Three ball sockets, each 25.4 mm across, carry this plate on a 40 mm radius, 120° apart. Their tops are the datum. Each takes three M3 screws on an 8.3 mm radius and has a three-cornered key, 3.1 mm from centre to flat and 1.3 mm high, that must not turn in the plate. A round stepper hangs under the centre with its face 5.5 mm above the datum. It has a 16 x 1.5 mm pilot, two M3 threads 43.85 mm apart, and a 5 mm shaft, 10 mm long, of which 8 mm must stand free on top. A clamp for the motor's cable also hangs from the plate. The shaft carries 0.5 kg and tilts 25°. Ten plates are made a year, for a dry room, and they should be stiff.

The shaft has to keep 8 mm free of its 10 mm, so the plate is 2 mm thick at the motor. I keep that thickness throughout and use brass C260, which is about 1.6 times as stiff as aluminium. It is heavier, by nearly 40 g.

The sockets and the motor's face are 5.5 mm apart in height, so each lobe hangs on two arms, 5.8 mm wide, that slope down at 55°. Between the arms, tabs with screw holes reach out past the start of the slope and stay level. A straight bending tool would catch them, and a special form tool doesn't pay for ten plates. The plate is milled from 8 mm stock instead.

The lobes are 25.6 mm across, to cover the sockets. Each has a triangular hole with 0.1 mm of play on the key. The centre bore is 20 mm and clears the pilot, so the two motor screws locate the motor. An M3 thread takes the cable clamp.

The part in FreeCAD (millimetres):

```python
"""Top plate. Of one thickness, milled from plate: its six arms step down to the lobes, past the tabs between them.

Heights count from the plane of the balls' centres, so the sockets' tops, the brief's datum, are at z = 6."""

import math
import FreeCAD as App
import Part
from FreeCAD import Vector

LEGS = (0, 120, 240)
BALL_CIRCLE = 40  # radius
M3 = 3
CLEAR = {M3: 3.4}
SOCKET_TOP = 6
SOCKET_SCREWS = 8.3  # radius
KEY_INRADIUS = 3.2
KEY_R = 0.8
TOP_T, TOP_STEP = 2, 5.5
LOBE_Z = SOCKET_TOP + TOP_T
DECK_Z = LOBE_Z + TOP_STEP
TOP_INRADIUS, ARM_W, LOBE_R, HUB_R = 29.5, 5.8, 12.8, 18.3
TOP_FILLET, WINDOW_R = 3, 3.3
STEP_FROM, STEP_ANGLE, STEP_R = 19.5, 55, 2
TOP_EAR_AT, TOP_EAR_R, TOP_EAR_HOLE = 32, 4.8, 3
TAB_R, TAB_ROOT_W = 3.7, 10
TOP_BORE, TOP_HOLE = 20, 3.2
YAW_HOLES = 43.85
YAW_EAR_ANGLE = -30


def polar(radius, angle):
    return radius * math.cos(math.radians(angle)), radius * math.sin(math.radians(angle))


def turned(x, y, angle):
    c, s = polar(1, angle)
    return x * c - y * s, x * s + y * c


def bearing(x, y):
    return math.degrees(math.atan2(y, x))


def line(start, end):
    return Part.LineSegment(Vector(*start), Vector(*end)).toShape()


def arc(centre, radius, start, end):
    """An arc in the XY plane from one angle to another."""
    points = [Vector(*centre) + Vector(*polar(radius, a)) for a in (start, (start + end) / 2, end)]
    return Part.Arc(*points).toShape()


def mirrored(edges):
    """The edges and their mirror images across the Y axis."""
    return edges + [e.mirror(Vector(0, 0, 0), Vector(1, 0, 0)) for e in edges]


def all_round(shapes):
    """The shapes, once for each leg."""
    return [s.rotated(Vector(0, 0, 0), Vector(0, 0, 1), leg) for leg in LEGS for s in shapes]


def face(edges):
    return Part.Face(Part.Wire(Part.sortEdges(edges)[0]))


def key_outline():
    reach = 2 * (KEY_INRADIUS - KEY_R)
    half = polar(reach, 30)[0]
    return face(all_round([
        arc((0, reach), KEY_R, 30, 150),
        line((-half, -KEY_INRADIUS), (half, -KEY_INRADIUS)),
    ]))


SOCKET_HOLES = [polar(SOCKET_SCREWS, leg - 90) for leg in LEGS]
LOBES = [polar(BALL_CIRCLE, leg - 90) for leg in LEGS]
LOBE_HOLES = [(x + u, y + v) for x, y in LOBES for u, v in SOCKET_HOLES]
DECK_HOLES = [polar(YAW_HOLES / 2, YAW_EAR_ANGLE + 60 * i) for i in range(6)]
CLAMP_HOLE = DECK_HOLES[2]  # tapped for the yaw cable's clamp
TOP_EARS = [polar(TOP_EAR_AT, leg + 90) for leg in LEGS]


def top_outline():
    lobe_x, lobe_y = LOBES[1]
    # centres of the fillets beside the ear and beside the lobe
    y = TOP_INRADIUS + TOP_FILLET
    x1 = math.sqrt((TOP_EAR_R + TOP_FILLET) ** 2 - (y - TOP_EAR_AT) ** 2)
    x2 = lobe_x - math.sqrt((LOBE_R + TOP_FILLET) ** 2 - (y - lobe_y) ** 2)
    ear_angle = bearing(x1, y - TOP_EAR_AT)
    lobe_angle = bearing(x2 - lobe_x, y - lobe_y)
    side = mirrored([
        arc((x1, y), TOP_FILLET, ear_angle + 180, 270),
        line((x1, TOP_INRADIUS), (x2, TOP_INRADIUS)),
        arc((x2, y), TOP_FILLET, 270, lobe_angle + 180),
    ])
    ear = arc((0, TOP_EAR_AT), TOP_EAR_R, ear_angle, 180 - ear_angle)
    lobe = arc(LOBES[1], LOBE_R, 60 - lobe_angle, lobe_angle)
    return face(all_round(side + [ear, lobe]))


def top_windows():
    lobe_x, lobe_y = LOBES[1]
    inradius = TOP_INRADIUS - ARM_W - WINDOW_R
    # centres of the corners' rounds, at the hub and at the lobe
    near = turned(math.sqrt((HUB_R + WINDOW_R) ** 2 - inradius ** 2), inradius, -120)
    far = turned(lobe_x - math.sqrt((LOBE_R + WINDOW_R) ** 2 - (inradius - lobe_y) ** 2), inradius, -120)
    hub_angle = bearing(*near)
    lobe_angle = bearing(far[0] - LOBES[0][0], far[1] - LOBES[0][1])
    out = Vector(*polar(WINDOW_R, -30))
    sides = mirrored([
        arc(near, WINDOW_R, -30, hub_angle + 180),
        line(Vector(*near) + out, Vector(*far) + out),
        arc(far, WINDOW_R, lobe_angle - 180, -30),
    ])
    hub = arc((0, 0), HUB_R, -180 - hub_angle, hub_angle)
    lobe = arc((0, -BALL_CIRCLE), LOBE_R, lobe_angle, 180 - lobe_angle)
    return all_round([face(sides + [hub, lobe])])


def hub_with_tabs():
    root, tip = HUB_R - 2, YAW_HOLES / 2
    lean = math.degrees(math.atan2(TAB_ROOT_W / 2 - TAB_R, tip - root))
    across, along = polar(TAB_R, lean)
    slant = math.degrees(math.atan2(TAB_ROOT_W / 2 - across, tip + along - root))
    # where the tab's side meets its round end
    end_angle = 2 * slant - lean
    end_x, end_y = polar(TAB_R, -end_angle)
    # centre of the fillet between the tab's side and the hub
    out, down = Vector(*polar(1, -slant)), Vector(*polar(1, -90 - slant))
    start = Vector(TAB_ROOT_W / 2, -root) + out * TOP_FILLET
    b = start.dot(down)
    centre = start + down * (math.sqrt(b ** 2 + (HUB_R + TOP_FILLET) ** 2 - start.dot(start)) - b)
    hub_angle = bearing(centre.x, centre.y)
    sides = mirrored([
        arc(centre, TOP_FILLET, hub_angle + 180, 180 - slant),
        line(centre - out * TOP_FILLET, (end_x, end_y - tip)),
    ])
    end = arc((0, -tip), TAB_R, end_angle - 180, -end_angle)
    hub = arc((0, 0), HUB_R, hub_angle, -60 - hub_angle)
    return face(all_round(sides + [end, hub]))


def step_rooms(upper):
    """The room above (or below) each arm, as height over y: flat, down the slope, flat again."""
    outer, inner = STEP_R + TOP_T, STEP_R
    first, second = (outer, inner) if upper else (inner, outer)
    half, run = math.tan(math.radians(STEP_ANGLE / 2)), TOP_STEP / math.tan(math.radians(STEP_ANGLE))
    high = DECK_Z if upper else DECK_Z - TOP_T
    low = high - TOP_STEP
    far, back = 2 * BALL_CIRCLE, DECK_Z + 1 if upper else 0
    # centres of the bends
    crest = Vector(-STEP_FROM, high - first)
    toe = Vector(-STEP_FROM - first * half - run - second * half, low + second)
    section = face([
        line((far, high), (-STEP_FROM, high)),
        arc(crest, first, 90, 90 + STEP_ANGLE),
        line(crest + Vector(*polar(first, 90 + STEP_ANGLE)), toe + Vector(*polar(second, STEP_ANGLE - 90))),
        arc(toe, second, STEP_ANGLE - 90, -90),
        line((toe.x, low), (-far, low)),
        line((-far, low), (-far, back)),
        line((-far, back), (far, back)),
        line((far, back), (far, high)),
    ])
    room = section.translated(Vector(0, 0, -far)).extrude(Vector(0, 0, 2 * far))
    # stand it up: x to y, y to z, z to x
    return all_round([room.rotated(Vector(0, 0, 0), Vector(1, 1, 1), 120)])


def drills(diameter, points):
    return [Part.makeCylinder(diameter / 2, DECK_Z + 1, Vector(x, y, 0)) for x, y in points]


below = step_rooms(False)
hollow = below[0].common(below[1]).common(below[2])

plate = top_outline().translated(Vector(0, 0, SOCKET_TOP)).extrude(Vector(0, 0, DECK_Z - SOCKET_TOP))
plate = plate.cut([window.extrude(Vector(0, 0, DECK_Z)) for window in top_windows()])
for room in step_rooms(True):
    plate = plate.cut(room)
plate = plate.cut(hollow)
hub = hub_with_tabs().translated(Vector(0, 0, DECK_Z - TOP_T)).extrude(Vector(0, 0, TOP_T))
plate = plate.fuse(hub).removeSplitter()

holes = drills(TOP_BORE, [(0, 0)])
holes += drills(CLEAR[M3], LOBE_HOLES)
holes += drills(TOP_HOLE, [hole for hole in DECK_HOLES if hole != CLAMP_HOLE])
holes += drills(M3, [CLAMP_HOLE])
holes += drills(TOP_EAR_HOLE, TOP_EARS)
key = key_outline().extrude(Vector(0, 0, DECK_Z))
holes += [key.translated(Vector(x, y, 0)) for x, y in LOBES]
plate = plate.cut(holes)

result = plate
Part.show(result)
```
